This part carries the magnets of a small brushless motor and joins them to its shaft. Distances run rearward from the magnets' front ends.

- Fourteen arc magnets, 2 mm thick, 20 mm long and 22 degrees wide, with an inner diameter of 25 mm. They work at about 1.1 T, and their flux must return through this part. They need a stop at the front.
- Shaft: a knurled seat of 11.54 mm from 6.2 to 11.3 mm, ending at a 12.8 mm collar.
- Two fixed bearing hubs, 21.4 mm across, reach into the rotor: one from the front to 6.2 mm, one from the rear to 13.8 mm.
- A fixed wall lies 2.8 mm ahead of the magnets, and another at 20.5 mm.
- Torque up to 2.8 Nm; speed up to about 5,400 rpm.

Make 1,500 a year.

Two hubs inside and magnets outside leave a thin tube with a web in the middle. It must be steel, because it closes the magnetic circuit. Free-cutting 11SMnPb30 conducts flux well enough and turns quickly.

The magnets set the outside at 25 mm. A bore of 22.2 mm clears the hubs by 0.4 mm and leaves a 1.4 mm wall. Half of one magnet's flux passes through it: 2.4 mm of arc × 1.1 T / 1.4 mm = 1.9 T, just under saturation. A thinner wall would cost torque, and a thicker one would close the gap to the hubs.

The web is 3 mm thick and stands on the shaft's collar. Its 11.5 mm bore is pressed over the knurl, which bites into the soft steel and carries the torque.

A lip at the front, 26.5 mm across and 0.8 mm long, gives all the magnets the same stop. The magnet seat and shaft bore are turned in one chucking, so the magnets run true.

The part in CadQuery (millimetres):

```python
"""Rotor yoke. Z points to the front, and the magnets' front ends lie at z = -26.2."""

import cadquery as cq

lead_in = 0.3
edge = 0.2
stator_z = -26.2
magnet_l = 20
yoke_d, yoke_bore, yoke_lip_d, yoke_lip_t, web_z, web_t = 25, 22.2, 26.5, 0.8, -34.5, 3
shaft_d = 11.5

yoke_z, yoke_end_z = stator_z + yoke_lip_t, stator_z - magnet_l

yoke = (
    cq.Workplane("XY", origin=(0, 0, yoke_end_z))
    .circle(yoke_d / 2)
    .extrude(magnet_l)
    .faces(">Z")
    .workplane()
    .circle(yoke_lip_d / 2)
    .extrude(yoke_lip_t)
    .faces(">Z")
    .workplane()
    .cboreHole(shaft_d, yoke_bore, yoke_z - web_z)
    .faces("<Z")
    .workplane()
    .hole(yoke_bore, web_z - web_t - yoke_end_z)
)

yoke = yoke.faces("<Z or >Z").edges().chamfer(edge)
yoke = yoke.edges("%CIRCLE").edges(cq.selectors.RadiusNthSelector(0)).edges(">Z").chamfer(edge)
yoke = yoke.edges("%CIRCLE").edges(cq.selectors.RadiusNthSelector(0)).edges("<Z").chamfer(lead_in)

result = yoke
```
